Job: to let a ring nut clamp a tool's tubular rear support to a metal adapter, always at the same angle. Take the adapter's front end as zero, forward positive.

- Adapter: 106 mm bore, 21.5 mm deep. Four 3 mm pins stand 2.5 mm out of its end on radius 56.5, at 0, 90, 180 and 260 degrees. A 6 mm pin on radius 47.7 at 112.5 degrees reaches to +5.5.
- Nut: M122 x 1.5, 18 mm long, with a 4 mm lip at its front that is open to 112 mm. It first catches the adapter 10 mm before home.
- Support: rear face at +8.5, with a recess of 111.6 mm down to +11.5. Six M5 threads lie on radius 47.7, from 30 degrees.
- Hoses need 84 mm clear.

The joint carries 330 N and 100 N m in a damp booth. Yearly need: 100.

Three neighbours meet here, so the part is a stepped ring, turned from acetal tube and drilled from its rear.

A 105.8 mm pilot, 7.5 mm long, centres it in the adapter. The 6 mm pin therefore enters its 6.3 mm countersunk hole 13 mm before home, while the nut catches only at 10. The angle is set before anyone can turn the nut.

The flange is 119.8 mm across and 4 mm thick, which puts the nut's lip between +4 and +8 and leaves 0.5 mm to the support. The lip bears on a ring 3.6 mm wide. The moment and the pull give about 10.4 N per mm of circumference, or 3 MPa, which acetal bears easily.

Four 3.1 mm blind holes in the flange take the short pins. In front, a 111.4 mm neck fills the support's recess, and six 5.5 mm holes pass the screws. The bore is 84 mm.

The model, in build123d:

```python
"""Spacer. Its rear face is at z = 0 and z points forward, so the adapter's front end, the brief's zero, is at z = 7.5."""

import math
from typing import NamedTuple
from build123d import *

UP = (0, 0, 1)
POINT = math.tan(math.radians(31))  # height of a 118 degree drill point, per mm of radius


class Drilled(NamedTuple):
    """A hole. It ends in the drill's "point", or is "flat" or "through"; tap is (diameter, pitch, depth)."""

    at: tuple
    along: tuple
    d: float
    depth: float
    end: str = "point"
    tap: tuple = ()
    ream: bool = False
    sink: float = 0


def polar(r, angle, z=0.0):
    return (r * math.cos(math.radians(angle)), r * math.sin(math.radians(angle)), z)


def spaced(count, first=0):
    return [first + 360 * k / count for k in range(count)]


def section(points):
    """Half a turned piece from (r, z) corners; a third number rounds the corner, or chamfers it if negative."""
    with BuildSketch(Plane.XZ) as sketch:
        Polygon(*[p[:2] for p in points], align=None)
        for r, z, size in (p for p in points if len(p) == 3):
            corner = sketch.vertices().sort_by_distance((r, z, 0))[0]
            fillet(corner, size) if size > 0 else chamfer(corner, -size)
    return sketch.sketch


def cutter(hole):
    """The room that a hole takes."""
    r = hole.d / 2
    mouth = hole.tap[0] / 2 if hole.tap else r
    points = [(0, 0), (hole.sink / 2, 0), (mouth, hole.sink / 2 - mouth)] if hole.sink else [(0, 0), (mouth, 0)]
    if hole.tap:
        points.append((mouth, hole.tap[2]))
    if hole.tap and hole.tap[2] < hole.depth:
        points += [(r, hole.tap[2]), (r, hole.depth)]
    elif not hole.tap:
        points.append((r, hole.depth))
    points.append((0, hole.depth + r * POINT * (hole.end == "point")))
    outline = Face(Wire.make_polygon([polar(x, 50, z) for x, z in points]))
    return Plane(hole.at, z_dir=hole.along) * Solid.revolve(outline, 360, Axis.Z)


def cutters(holes):
    return [cutter(hole) for hole in holes]


HOSE_WAY_R = 42
ADAPTER_BORE_R = 53
KEY_D, KEY_L, KEY_R, KEY_SEAT, KEY_ANGLES = 3, 8, 56.5, 5.5, (0, 90, 180, 260)  # four dowels key the spacer, which fits one way only
LONG_KEY = (47.7, 112.5)
LONG_KEY_D = 6
SPACER_H, SPACER_PILOT, SPACER_FLANGE, SPACER_FLANGE_R, SPACER_R, SPACER_SCREW_R, SPACER_SCREWS = 19, 7.5, 4, 59.9, 55.7, 47.7, 6
SPACER = [
    (HOSE_WAY_R, 0, -1), (ADAPTER_BORE_R - 0.1, 0, -0.5), (ADAPTER_BORE_R - 0.1, SPACER_PILOT), (SPACER_FLANGE_R, SPACER_PILOT),
    (SPACER_FLANGE_R, SPACER_PILOT + SPACER_FLANGE, -0.3), (SPACER_R, SPACER_PILOT + SPACER_FLANGE), (SPACER_R, SPACER_H, -0.5), (HOSE_WAY_R, SPACER_H, -0.5),
]
SPACER_HOLES = [
    *(Drilled(polar(SPACER_SCREW_R, angle), UP, 5.5, SPACER_H, "through") for angle in spaced(SPACER_SCREWS, 30)),
    *(Drilled(polar(KEY_R, angle, SPACER_PILOT), UP, KEY_D + 0.1, KEY_L - KEY_SEAT + 0.3, "flat") for angle in KEY_ANGLES),
    Drilled(polar(*LONG_KEY), UP, LONG_KEY_D + 0.3, SPACER_H, "through", sink=LONG_KEY_D + 1.3),
]
profile = SPACER
holes = SPACER_HOLES

with BuildPart() as piece:
    revolve(section(profile), Axis.Z)
    if holes:
        add(cutters(holes), mode=Mode.SUBTRACT)

result = piece.part
```
